- Closes either end of a table module, carries its cover and backs its end stop.
- Datum: z from the deck, x from the middle, y inward from the module's outer end.
- Deck: M4 threads at x ±31, y = 8.
- Cover: a channel 115 wide with its top at z = 31 and walls of 2.5 mm. It starts at y = 3.5 and is held by M3 screws from above at x ±40, y = 8.
- The stop block's face stands at y = 13, held by a horizontal M4 screw. At one end a second M4 screw tensions a belt. Both are at z = 14, x = 19.5 on opposite sides, which swap from end to end.
- A runaway table hits the stop with 800 N at z = 15.5, outward.
- 1,200 a year.

The blow settles how it stands. It tips the cap about its outer lower edge, with the deck screws 8 mm inside: 800 x 15.5 / 8 = 1,550 N, which even one M4 screw can hold. So the cap is solid where the screws pass, 13 mm thick, and their heads sink 5 mm, clear of the cover.

It has two steps. A 3 mm wall of the full 115 x 31 mm hides the cover's end. The thicker part behind it is 109 x 28.5 mm: it fits within the cover's walls with 0.5 mm a side, and carries the cover on its top, where the M3 threads are 8 mm deep.

Both horizontal holes go right through at x ±19.5. The cap is then symmetrical, and one piece serves both ends. It is milled from 6061 plate, with both steps open to the cutter.

The model, in CadQuery:

```python
"""Y end cap."""

import cadquery as cq


def pair(half, middle=0):
    return (middle - half, middle + half)


CLEARANCE = {3: 3.4, 4: 4.5, 5: 5.5, 6: 6.6, 8: 9, 10: 11}
HEAD_ROOM = {3: 6.5, 4: 8, 5: 10, 6: 11, 8: 14}
SEAM = 0.5
JACK_Z = 14
Y_HALF = 57.5
Y_H = 31
CAP_T, CAP_WALL, CAP_HOLE_Y, CAP_SEAT = 13, 3, 8, 5
CAP_BOLTS, CAP_COVER_SCREWS = pair(31), pair(40)
Y_WALL = 2.5
Y_BELT_X = 19.5

top = Y_H - Y_WALL

cap = (
    cq.Workplane("XY")
    .box(2 * Y_HALF, CAP_WALL, Y_H, centered=(True, False, False))
    .edges("|Y and >Z")
    .fillet(1.5)
)
plug = (
    cq.Workplane("XY", origin=(0, CAP_WALL, 0))
    .box(2 * (Y_HALF - Y_WALL - SEAM), CAP_T - CAP_WALL, top, centered=(True, False, False))
)
cap = cap.union(plug)

cap = (
    cap.copyWorkplane(cq.Workplane("XY", origin=(0, CAP_HOLE_Y, top)))
    .pushPoints([(x, 0) for x in CAP_BOLTS])
    .cboreHole(CLEARANCE[4], HEAD_ROOM[4], CAP_SEAT)
)
cap = (
    cap.copyWorkplane(cq.Workplane("XY", origin=(0, CAP_HOLE_Y, top)))
    .pushPoints([(x, 0) for x in CAP_COVER_SCREWS])
    .hole(3, 8)
)
cap = (
    cap.copyWorkplane(cq.Workplane("XZ"))
    .pushPoints([(x, JACK_Z) for x in pair(Y_BELT_X)])
    .hole(CLEARANCE[4], CAP_T)
)

result = cap
```
